The main isolator of a machine cabinet has to sit back in the front panel, so that a passing trolley does not catch its handle. Design the recess that carries it. The panel is 2 mm painted steel with a 76 x 76 opening, and the recess joins it from behind.

The operator has a 72 x 72 plate that must lie flat, centred in the opening, and a 22 mm threaded barrel that passes through behind it. Its handle stands 35 mm above the surface that the plate lies on, and may project at most 17 mm beyond the panel's front face. A switch block clips on from behind. The handle is turned by hand through 90 degrees. We need 60 a year, for indoor use.

A handle 35 mm high that may project 17 needs a floor at least 18 mm behind the panel's face. I fold a square tray from 1.5 mm DC01 with four 20 mm walls. With the panel's 2 mm, its floor lies 20.5 deep and the handle projects 14.5.

Laser and press brake suit 60 a year, where a drawn cup would need a tool. The tray is 79 outside, so its inner walls line up with the 76 opening and their edges butt against the back of the panel for welding.

The inside bend radius is 1.5 mm. That leaves 73 mm of flat floor, enough for the 72 plate to lie down without riding up on the bends. One 22.3 mm hole in the middle takes the barrel. The folded corners keep a 0.3 mm gap.

CAD program (CadQuery, mm):

```python
"""Isolator pocket, lying on its back: z = 0 is the rear of its floor, and the panel's front face lies at z = 22."""

import math

import cadquery as cq

SHEET = 1.5
CORNER_GAP = 0.3
POCKET = 76
POCKET_DEPTH = 20
BUTTON_HOLE = 22.3

outside = POCKET + 2 * SHEET
flat = outside - 4 * SHEET
edge = flat / 2
diagonal = math.sqrt(0.5)

pocket = cq.Workplane("XY").rect(flat, flat).circle(BUTTON_HOLE / 2).extrude(SHEET)

# Flanges bent up at a radius of one thickness; neighbours close the corner between them.
bend = (
    cq.Workplane("XZ")
    .moveTo(edge, 0)
    .threePointArc(
        (edge + 2 * SHEET * diagonal, 2 * SHEET * (1 - diagonal)),
        (edge + 2 * SHEET, 2 * SHEET),
    )
    .lineTo(edge + SHEET, 2 * SHEET)
    .threePointArc(
        (edge + SHEET * diagonal, SHEET * (2 - diagonal)),
        (edge, SHEET),
    )
    .close()
    .extrude(flat / 2, both=True)
)
wall = (
    cq.Workplane("XY", origin=(POCKET / 2, 0, 2 * SHEET))
    .box(
        SHEET,
        flat + 2 * (SHEET - CORNER_GAP),
        POCKET_DEPTH - 2 * SHEET,
        centered=(False, True, False),
    )
)
flange = bend.union(wall)

for angle in (0, 90, 180, 270):
    pocket = pocket.union(flange.rotate((0, 0, 0), (0, 0, 1), angle))

result = pocket
```
